This is one flank of a low towing vehicle, serving as both skin and main beam. Heights are from the floor, y from mid-length, x from the centreline. 300 a year; one shape serves both flanks.

- Battery tub and cross-members, 392 wide, meet its inner face. Above height 255 they narrow with it: the cross rails, at heights 281 to 296, are 386 wide.
- Deck covers, edges at x = 195, rest at height 312. M4 screws at x = 170, y = ±140, ±215, ±355, ±495. They slope down between y = 600 and 625.
- Nose cheeks start at y = 776, 805 and 785 at heights 66, 150 and 249. The nose's top sheet lies over the flank from y = 622, its underside at height 253.
- Light: 278 × 114 boss centred at y = 0, height 165; M4 studs at 296 × 60.
- One 45 mm socket body at y = −507, height 210.
- Drive modules sweep 220 mm radius about y = ±400. What passes the flank stays below height 140 at rest, and below 155 at full spring travel and roll. Brake levers 104 mm either side of that axis need hand access.
- Castor wheels swing out at y = ±720, below height 66.
- The battery bay needs air low down.
- Load: 830 N at the middle, supported at y = ±720.

The flank has to be thin, since everything inside needs 392 mm, yet carry the vehicle. I laser-cut it from 4 mm S235 and fold it, which needs no tooling and welds readily to the cross-members.

Above height 255 the side leans in 5° to meet the covers at x = 195, then folds into a 40 mm ledge. The ledge takes the eight M4 threads and stiffens the top edge.

Each arch is 417 mm between its top corners, which lie 165 above the floor. The module's swing alone would need about 200 mm; the rest lets a hand reach the levers. The beam is weakest at the arch's inner end, where the band is 147 mm deep: 415 N × 515 mm / 14,400 mm³ = 15 MPa. Arch and skirt corners have 8 mm radii.

Notches 66 high clear the castors. The light gets a 280 × 116 window, the socket a 46 mm hole, and eleven 8 × 24 slots air the battery bay.

CAD program (CadQuery, mm):

```python
"""Side plate."""

import cadquery as cq

COVER_T = 3
FRAME_T = 4
HALF = 200  # half the width
SKIRT_Z, NOSE_Z, DECK_Z = 30, 255, 315
LEDGE_Z = DECK_Z - COVER_T
DECK_HALF, LEDGE_X = 195, 155
ARCH_Z, ARCH_FOOT, ARCH_TOP = 165, (172, 652), (205, 622)
NOTCH_Z, NOTCH_FOOT, NOTCH_TOP = 66, (682, 752), (702, 741)
CHEVRON = [(772, NOTCH_Z), (801, 150), (781, 249)]  # end of the side plate
SIDE_FOLD = [(HALF, SKIRT_Z), (HALF, NOSE_Z), (DECK_HALF, LEDGE_Z), (LEDGE_X, LEDGE_Z)]
COVER_SCREW_X, LID_SCREW_Y, COVER_SCREW_Y = 170, 140, (215, 355, 495)
WINDOW, WINDOW_Z, WINDOW_R = (280, 116), 165, 6
VENT, VENT_Z, VENT_PITCH, VENT_COUNT = (24, 8), 72, 16, 11  # a row of slots under each side light airs the battery bay
PORT_Y, PORT_Z, PORT_D = -507, 210, 46  # the charge socket; the other flank is this shape turned half a turn, and its hole takes a sounder with the same body
FACE_Y = 828
STUDS_AT = (296, 60)
SIGNS = (1, -1)


def symmetric(half):
    return [*half, *[(-u, v) for u, v in half[::-1]]]


LEDGE_THREADS = [(COVER_SCREW_X, s * y) for s in SIGNS for y in (LID_SCREW_Y, *COVER_SCREW_Y)]

band = [(620, CHEVRON[-1][1]), (620, NOSE_Z + 3), (600.5, 304), (595, 304), (595, DECK_Z)]
half = [(ARCH_FOOT[0], SKIRT_Z), (ARCH_TOP[0], ARCH_Z), (ARCH_TOP[1], ARCH_Z), (ARCH_FOOT[1], SKIRT_Z), (NOTCH_FOOT[0], SKIRT_Z), (NOTCH_TOP[0], NOTCH_Z), *CHEVRON, *band]

# the bent sheet
sheet = (
    cq.Workplane("XZ")
    .polyline([*SIDE_FOLD, (LEDGE_X, SKIRT_Z)])
    .close()
    .extrude(FACE_Y, both=True)
    .edges("|Y and (not <X) and (not <Z)")
    .fillet(2 * FRAME_T)
    .faces("<X or <Z or |Y")
    .shell(-FRAME_T)
)

# its outline and openings, seen from the side
side = (
    cq.Workplane("YZ")
    .polyline(symmetric(half))
    .close()
    .extrude(HALF + 1)
    .edges("|X")
    .filter(lambda e: round(e.Center().z, 3) in (ARCH_Z, SKIRT_Z))
    .fillet(8)
)
window = (
    cq.Workplane("YZ", origin=(0, 0, WINDOW_Z))
    .rect(*WINDOW)
    .extrude(HALF + 1)
    .edges("|X")
    .fillet(WINDOW_R)
)
vents = (
    cq.Workplane("YZ", origin=(0, 0, VENT_Z))
    .rarray(VENT_PITCH, 1, VENT_COUNT, 1)
    .slot2D(*VENT, angle=90)
    .extrude(HALF + 1)
)
port = cq.Workplane("YZ", origin=(0, PORT_Y, PORT_Z)).circle(PORT_D / 2).extrude(HALF + 1)

# screw holes
threads = (
    cq.Workplane("XY", origin=(0, 0, LEDGE_Z))
    .pushPoints(LEDGE_THREADS)
    .circle(4 / 2)
    .extrude(-FRAME_T)
)
studs = (
    cq.Workplane("YZ", origin=(HALF, 0, WINDOW_Z))
    .rarray(*STUDS_AT, 2, 2)
    .circle(4 / 2)
    .extrude(-FRAME_T)
)

result = sheet.intersect(side).cut(window).cut(vents).cut(port).cut(threads).cut(studs)
```
